Right-hand rear panel of a 10 kW supply, for its mains power fittings. x runs right from the case centre as seen from the front; z is from the underside.

- Left: the signal panel ends at x 30, outer face y 660; M3 screws at x 25, z 26 and 105.
- Case: right wall inside at x 214.1, M3 at y 651, z 25 and 100; floor M3 at x 108, y 651; lid at z 128.8.
- Outlets, 39.6 across, ears 60 apart: (169, 92) and (121, 92) upright, (66, 26) level.
- Rockers 31 × 17, ears 42 apart: (199.5, 89) upright; (61, 115) and (61, 76) level, with second ears 19 lower.
- Terminal block 85.8 × 31 at (160, 28), ears ±30, 20 below centre. An installer's wiring box takes M3 at ±48.

Plugs are twisted and pulled by hand. Quantity: 2,000 a year.

The heavy mains wiring ends here, so I want a panel that is fitted out on the bench and then screwed in. It is 1.21 mm galvanised steel, punched, bent and powder coated.

It lies one sheet thickness outside the signal panel and overlaps it by 10, from x 20 to 30, so the joint needs no flange on that side. The other three edges have 16 mm flanges: to the right wall, to the floor, and under the lid. The flanges to wall and floor have drawn M3 collars for the case screws, and two more collars take the wiring box.

Openings follow the fittings with 0.4 to 1 mm of total clearance: 40 for the outlets, 32 × 17.6 for the rockers, 86.4 × 31.6 for the block.

The tightest place is between the right outlet and the input rocker, where only 1.7 mm of steel remains. The outlet's ears lie behind the panel, above and below its opening, so a pull on the plug presses them against the steel there; their screws carry the push and the twist.

CAD program (OpenSCAD, mm):

```openscad
// Outlet panel.

$fn = 96;

W = 433;
H = 130;
D = 660;
// 18 gauge steel, bend radius, flange, corner relief
T = 1.21;
R = 1.2;
FLANGE = 16;
NOTCH = 3.5;
IN = W / 2 - 2 * T;
TOP = H - T;
// M3 thread, its clearance hole, and the height of a tapped M3 collar
THREAD = 3;
CLEAR = 3.4;
COLLAR = 1.2;
SIDE_SCREW_Z = [25, 100];
PANEL_SCREW_Y = D - 9;
OUTLET_EDGE = 20;
OUTLET_LAP = 10;
LAP_SCREW_Z = [26, 105];
// NEMA L6-30R
OUTLET_D = 39.6;
OUTLET_SCREWS = 60;
OUTLETS = [[169, 92, 0], [121, 92, 0], [66, 26, -90]];
ROCKER = [31, 17];
POLE = 19;
BREAKER_SCREWS = 42;
INPUT_BREAKER = [199.5, 89];
BRANCH_BREAKERS = [[61, 115], [61, 76]];
BLOCK = [160, 28];
WAYS = 6;
WAY = 14.3;
BLOCK_H = 31;
BLOCK_SCREWS = [30, -20];
BLOCK_COVER = 48;
eps = 0.01;

outlet_screws = [
    for (o = OUTLETS, s = [-1, 1])
        o[2] != 0 ? [o[0] + s * OUTLET_SCREWS / 2, o[1]]
                  : [o[0], o[1] + s * OUTLET_SCREWS / 2]
];
input_screws = [for (s = [-1, 1]) INPUT_BREAKER + [0, s * BREAKER_SCREWS / 2]];
branch_screws = [
    for (b = BRANCH_BREAKERS, i = [0, 1], s = [-1, 1])
        b + [s * BREAKER_SCREWS / 2, -POLE * i]
];
block_screws = [for (s = [-1, 1]) BLOCK + [s * BLOCK_SCREWS[0], BLOCK_SCREWS[1]]];
fitting_screws = concat(outlet_screws, input_screws, branch_screws, block_screws);
lap_screws = [for (z = LAP_SCREW_Z) [OUTLET_EDGE + OUTLET_LAP / 2, z]];

tip = D + T - FLANGE;

// Points of a quarter bend
function arc(centre, r, from, to) =
    let (n = $fn / 4)
    [for (i = [0 : n]) let (a = from + (to - from) * i / n) centre + r * [cos(a), sin(a)]];

// The wall with its side flange
module wall() {
    height = TOP - T - 2 * NOTCH;
    bend = [IN - T - R, D - R];
    translate([0, 0, T + NOTCH])
        linear_extrude(height)
            polygon(concat(
                [[OUTLET_EDGE, D + T]],
                arc(bend, R + T, 90, 0),
                [[IN, tip], [IN - T, tip]],
                arc(bend, R, 0, 90),
                [[OUTLET_EDGE, D]]
            ));
}

// The floor flange and the lip under the lid
module flanges() {
    left = OUTLET_EDGE + OUTLET_LAP + 1;
    length = IN - NOTCH - left;
    low = [D - R, 2 * T + R];
    high = [D - R, TOP - T - R];
    translate([left, 0, 0])
        rotate([90, 0, 90])
            linear_extrude(length)
                polygon(concat(
                    [[tip, T]],
                    arc(low, R + T, -90, 0),
                    arc(high, R + T, 0, 90),
                    [[tip, TOP], [tip, TOP - T]],
                    arc(high, R, 90, 0),
                    arc(low, R, 0, -90),
                    [[tip, 2 * T]]
                ));
}

// Openings and clearance holes, from the outer face
module openings() {
    translate([0, D + T + eps, 0])
        rotate([90, 0, 0])
            linear_extrude(2 * T + eps) {
                for (o = OUTLETS)
                    translate([o[0], o[1]]) circle(d = OUTLET_D + 0.4);
                translate(INPUT_BREAKER)
                    square([ROCKER[1] + 0.6, ROCKER[0] + 1], center = true);
                for (b = BRANCH_BREAKERS)
                    translate(b) square([ROCKER[0] + 1, ROCKER[1] + 0.6], center = true);
                translate(BLOCK)
                    square([WAYS * WAY + 0.6, BLOCK_H + 0.6], center = true);
                for (p = concat(fitting_screws, lap_screws))
                    translate(p) circle(d = CLEAR);
            }
}

// Places children on the outer faces at the tapped holes, with z pointing inward
module at_tapped_screws() {
    for (z = SIDE_SCREW_Z)
        translate([IN, PANEL_SCREW_Y, z]) rotate([0, -90, 0]) children();
    translate([108, PANEL_SCREW_Y, T]) children();
    // two for the installer's wiring box
    for (s = [-1, 1])
        translate([BLOCK[0] + s * BLOCK_COVER, D + T, BLOCK[1]])
            rotate([90, 0, 0]) children();
}

difference() {
    union() {
        difference() {
            union() {
                wall();
                flanges();
            }
            openings();
        }
        // Collars tapped M3, drawn from the inner face of the sheet
        at_tapped_screws()
            translate([0, 0, T - eps]) cylinder(d = THREAD + T, h = COLLAR + eps);
    }
    at_tapped_screws()
        translate([0, 0, -eps]) cylinder(d = THREAD, h = T + 2 * COLLAR + eps);
}
```
